An encoder board in a robot joint must stand at a fixed height over a spinning magnet ring, with a second board carried above it. This part supports both. Datum: the flat face that it stands on; mm, rearward.

- It is centred in a recess 58 across, 0.7 deep above the datum.
- M2 threads 0.5 below that face: 53.6 circle, at 0° + 90°k.
- Encoder board: 59 across, front face at 6.3; M2 spacers on a 53.6 circle at 45° + 90°k, with studs reaching 3.4 below the board.
- The board's angle and centre must repeat when it is refitted, and face up it must fit at one angle only; it has 2.05 holes on the same circle at 126° and 324°.
- A disc 43 across spins inside, from 2.2 to 4.4.
- Motor leads pass outside at radius 31.
- Loads are hand forces on plugs. Dry air; 1,500 a year.

Four loose spacers would hold the height but not the centre. One ring does both, so I turn it from 6061-T6 tube, 57.94 mm across with a 49 mm bore. That leaves 3 mm to the spinning disc.

Two crosswise passes of a mill, 26 mm wide, cut it down to a 2.3 mm foot and leave four posts at the diagonals. The foot between the posts takes the M2 screws, whose heads then sit below the board. All post tops come from one turned face, so the board lies flat at 6.3 mm.

Each post has an M2 thread 4.1 mm deep for the spacer's stud. Two 2 mm pins, pressed into reamed holes 3 mm deep, locate the board. They stand 198° apart rather than 180°, so it can't go on turned round. The part is tumbled and left plain.

CAD program (build123d, mm):

```python
"""Sensor seat. The face that it stands on, the brief's datum, lies at z = 45 here; +z is rearward."""

from math import copysign, cos, dist, radians, sin
from build123d import *

BODY_D = 80
WIDE_PLAY = 0.06
LEAD_IN, EDGE = 0.4, 0.2  # chamfers
QUARTERS = (0, 90, 180, 270)
DIAGONALS = (45, 135, 225, 315)
M2, M25, M3 = 2, 2.5, 3
CLEAR = {M2: 2.2, M25: 2.7, M3: 3.2}  # ISO 273, fine
PITCH = {M2: 0.4, M25: 0.45, M3: 0.5}
MOUTH, REAM_STOCK, REAM_RUN_OUT = 0.6, 0.1, 0.6  # a hole's chamfer and a reamer's cut, on the diameter; room under a reamer
PIN_D = 2
PIN_LENGTH = 6
PIN_DEPTH = PIN_LENGTH / 2
SHIELD_Z = 44.5
SHIELD_T = 0.5
CHIP_H = 0.9
READ_GAP = 0.4
TRACK_T = 1.5
MOTOR_TRACK_Z = 48.5
SENSOR_SEAT_D, SENSOR_SEAT_BORE, SEAT_FOOT, SEAT_CUT, POST_CIRCLE = 58, 49, 2.3, 26, 53.6
POST_THREAD, POST_PIN_ANGLES = 4.1, (126, 324)
SENSOR_Z = MOTOR_TRACK_Z + TRACK_T + READ_GAP + CHIP_H
SEAT_Z = SHIELD_Z + SHIELD_T
SEAT_OUTSIDE = [(SENSOR_SEAT_D - WIDE_PLAY, SEAT_Z, EDGE), (SENSOR_SEAT_D - WIDE_PLAY, SENSOR_Z, EDGE)]
SEAT_INSIDE = [(SENSOR_SEAT_BORE, SEAT_Z, EDGE), (SENSOR_SEAT_BORE, SENSOR_Z, EDGE)]
UP = (Align.CENTER, Align.CENTER, Align.MIN)


def polar(r, angle):
    return r * cos(radians(angle)), r * sin(radians(angle))


def on_circle(d, angles):
    return [polar(d / 2, a) for a in angles]


def chamfered(corners):
    """A closed half section as (radius, z) points, with its chamfers cut."""
    points, result = [(c[0] / 2, c[1]) for c in corners], []
    for k, corner in enumerate(corners):
        here = points[k]
        if len(corner) == 2:
            result.append(here)
            continue
        for other in (points[k - 1], points[(k + 1) % len(points)]):
            share = corner[2] / dist(here, other)
            result.append(tuple(a + (b - a) * share for a, b in zip(here, other)))
    return result


def half_section(outside, inside=()):
    with BuildSketch(Plane.XZ) as sketch:
        with BuildLine():
            Polyline(*chamfered([*outside, *reversed(inside)]), close=True)
        make_face()
    return sketch.sketch


def holes(places, d, z0, z1, mouth=0):
    """Holes from the face at z0 to z1, countersunk at 90 degrees to the diameter mouth."""
    with Locations(*[Plane((x, y, z0), z_dir=(0, 0, z1 - z0)) for x, y in places]):
        Cylinder(d / 2, abs(z1 - z0), align=UP, mode=Mode.SUBTRACT)
        if mouth:
            Cone(mouth / 2, d / 2, (mouth - d) / 2, align=UP, mode=Mode.SUBTRACT)


def tapped_holes(places, d, z0, z1):
    """Blind threads from z0 to z1; the core hole runs two pitches further."""
    holes(places, d, z0, z1, d + LEAD_IN)
    holes(places, d - PITCH[d], z1, z1 + copysign(2 * PITCH[d], z1 - z0))


def pin_holes(places, z0, z1, d=PIN_D):
    """Blind holes, reamed from z0 to z1."""
    holes(places, d, z0, z1, PIN_MOUTH)
    holes(places, PIN_D - REAM_STOCK, z1, z1 + copysign(REAM_RUN_OUT, z1 - z0))


SEAT_SCREWS, POSTS, POST_PINS = (on_circle(POST_CIRCLE, a) for a in (QUARTERS, DIAGONALS, POST_PIN_ANGLES))
PIN_MOUTH = PIN_D + MOUTH

with BuildPart() as part:
    revolve(half_section(SEAT_OUTSIDE, SEAT_INSIDE), Axis.Z)
    with BuildSketch(Plane.XY.offset(SEAT_Z + SEAT_FOOT)):
        Rectangle(BODY_D, SEAT_CUT)
        Rectangle(SEAT_CUT, BODY_D)
    extrude(amount=SENSOR_Z - SEAT_Z, mode=Mode.SUBTRACT)
    holes(SEAT_SCREWS, CLEAR[M2], SEAT_Z, SEAT_Z + SEAT_FOOT)
    tapped_holes(POSTS, M2, SENSOR_Z, SENSOR_Z - POST_THREAD)
    pin_holes(POST_PINS, SENSOR_Z, SENSOR_Z - PIN_DEPTH)

result = part.part
```
